- Closes the gap between an underwater tube and its end piece, at 1.0 MPa outside. One design serves both ends; 100 a year.
- Datum: tube's end face, on its axis; depths run into the tube, angles from the horizontal.
- Tube: 120 outside. Bore 114 for 6.5 mm, then a 20° cone to a smooth 112 seat down to 23 mm.
- A 2 mm nylon cord, threaded in along a tangent, locks the flange. The tube's half of its groove is 2.2 wide, at 4 mm depth.
- A notch in the tube's end, 3.1 wide and 3.5 deep, at 67.5°, fixes the angle through a 3 mm pin.
- End pieces: a dome with a flat foot 94 inside and 111 outside, or a cap with a 93.85 pilot. Both are held by eight M3 screws on a 117 circle, from 0°.
- A heat sink hangs on the inner end by two M3 screws, 47 either side and 11.5 below the axis. Its heat must reach the water.

Heat has to pass and grooves must be smooth, so the flange is turned from 6061 tube and anodised. The spigot and its grooves come from one chucking.

The spigot is 22 mm long and has 0.15 mm of play in the 112 seat. Two O-rings, 107 x 3, lie at 12 and 17.5 mm depth. Their gap is (112 - 107) / 2 = 2.5 mm, a squeeze of 17%. A wider band fills the tube's mouth and holds the other half of the cord's groove. The O-rings pass the mouth's slot and notch without touching them.

Water pushes the flange on with π × 56² × 1.0 = 9.9 kN. The tube's end face carries that at about 10 MPa.

The head is 124 mm across and 8 mm thick, so the M3 threads are long. Its face has a groove for a 102 x 2 O-ring, inside the screw circle and under the dome's foot. The bore is 94 mm, but narrows to 88 at the inner end: without that lip, the heat sink's screw holes would break into the bore.

CAD program (FreeCAD, mm):

```python
"""Tube flange."""

import math

import FreeCAD as App
import Part
from FreeCAD import Vector

PITCH = {2: 0.4, 2.5: 0.45, 3: 0.5, 4: 0.7, 5: 0.8, 8: 1.25, 10: 1.5, 16: 2}
TUBE_BORE = 112
SPIGOT_PLAY = 0.15
RELIEF = 1
MOUTH_L, BAND_SHORT = 6.5, 0.5  # the wide mouth; the band on a spigot that fills it ends a little short
SINK_HOLE = (7, 8)
FLANGE_D, FLANGE_T, FLANGE_SPIGOT = 124, 8, 22
FLANGE_BORE, FLANGE_LIP = 94, (88, 10)  # the face carries the dome's whole foot; the lip takes the heat sink: bore, length
FLANGE_PCD, FLANGE_SCREWS = 117, 8
TUBE_RING, TUBE_RING_AT, TUBE_RING_W = (107, 3), (12, 17.5), 4  # O-ring, places from the tube's end, groove width
FACE_RING, FACE_GROOVE = (102, 2), (2.8, 1.5)  # O-ring; groove width and depth
CORD_AT = 4
CORD_GROOVE = 2.2
DOWEL = (3, 10)
DOWEL_R = 58.6
DOWEL_ANGLE = 67.5
TRAY_T = 3
SINK = (83, 36, 20)
SINK_EAR_SCREW_X = 47


def sin(degrees):
    return math.sin(math.radians(degrees))


def cos(degrees):
    return math.cos(math.radians(degrees))


def tan(degrees):
    return math.tan(math.radians(degrees))


def polar(radius, degrees):
    return (radius * cos(degrees), radius * sin(degrees))


def half_section(points):
    """A face through (radius, z), to revolve about Z."""
    corners = [Vector(radius, 0, z) for radius, z in points]
    return Part.Face(Part.makePolygon(corners + corners[:1]))


def revolved(section):
    """The solid of a half section turned about Z."""
    return Part.makeSolid(section.revolve(Vector(0, 0, 0), Vector(0, 0, 1), 360))


def tapped(m, thread, depth):
    """A blind tapped hole down from z = 0, with its core hole."""
    core = (m - PITCH[m]) / 2
    return revolved(half_section([(0, 0), (m / 2, 0), (m / 2, -thread), (core, -thread), (core, -depth), (0, -depth - core / tan(59))]))


SIDES = (-1, 1)  # left and right of the axis


def grooves(radius, root, width, places):
    """Corners of O-ring grooves in a spigot that runs down from z = 0."""
    return [corner for at in places for corner in ((radius, -at + width / 2), (root, -at + width / 2), (root, -at - width / 2), (radius, -at - width / 2))]


def face_groove(ring, size, z):
    """The half section of a groove for an O-ring in the face at z."""
    inside, (width, depth) = ring[0] / 2, size
    return half_section([(inside, z), (inside + width, z), (inside + width, z - depth), (inside, z - depth)])


def spigot_band(r, mouth):
    """The cone at the end of the band that fills a tube's mouth, from the band down to the spigot of radius r."""
    return [(r + RELIEF, BAND_SHORT - mouth), (r, BAND_SHORT - mouth - RELIEF)]


CORD_R = TUBE_BORE / 2 + RELIEF
CORD_FLOOR_R = CORD_R - CORD_GROOVE / 2
FLANGE_SPIGOT_R = (TUBE_BORE - SPIGOT_PLAY) / 2
FLANGE_HOLES = [polar(FLANGE_PCD / 2, 360 / FLANGE_SCREWS * k) for k in range(FLANGE_SCREWS)]
DOWEL_AT = polar(DOWEL_R, DOWEL_ANGLE)
SINK_EAR_SCREWS = [(side * SINK_EAR_SCREW_X, -(TRAY_T + SINK[2]) / 2) for side in SIDES]

r, band, (lip_d, lip_l) = FLANGE_SPIGOT_R, FLANGE_SPIGOT_R + RELIEF, FLANGE_LIP
flange = revolved(half_section([(FLANGE_BORE / 2, FLANGE_T), (FLANGE_D / 2 - 0.5, FLANGE_T), (FLANGE_D / 2, FLANGE_T - 0.5), (FLANGE_D / 2, 0), (band, 0),
                                *grooves(band, CORD_FLOOR_R, CORD_GROOVE, [CORD_AT]), *spigot_band(r, MOUTH_L), *grooves(r, TUBE_RING[0] / 2, TUBE_RING_W, TUBE_RING_AT),
                                (r, 1 - FLANGE_SPIGOT), (r - 1, -FLANGE_SPIGOT), (lip_d / 2, -FLANGE_SPIGOT), (lip_d / 2, lip_l - FLANGE_SPIGOT), (FLANGE_BORE / 2, lip_l - FLANGE_SPIGOT)]))
flange = flange.cut(revolved(face_groove(FACE_RING, FACE_GROOVE, FLANGE_T)))
for x, y in FLANGE_HOLES:
    flange = flange.cut(Part.makeCylinder(3 / 2, FLANGE_T, Vector(x, y, 0)))
flange = flange.cut(Part.makeCylinder(DOWEL[0] / 2, FLANGE_T, Vector(*DOWEL_AT, 0)))
for x, y in SINK_EAR_SCREWS:
    hole = tapped(3, *SINK_HOLE)
    hole.Placement = App.Placement(Vector(x, y, -FLANGE_SPIGOT), App.Rotation(Vector(1, 0, 0), 180))
    flange = flange.cut(hole)

result = flange.removeSplitter()
Part.show(result)
```
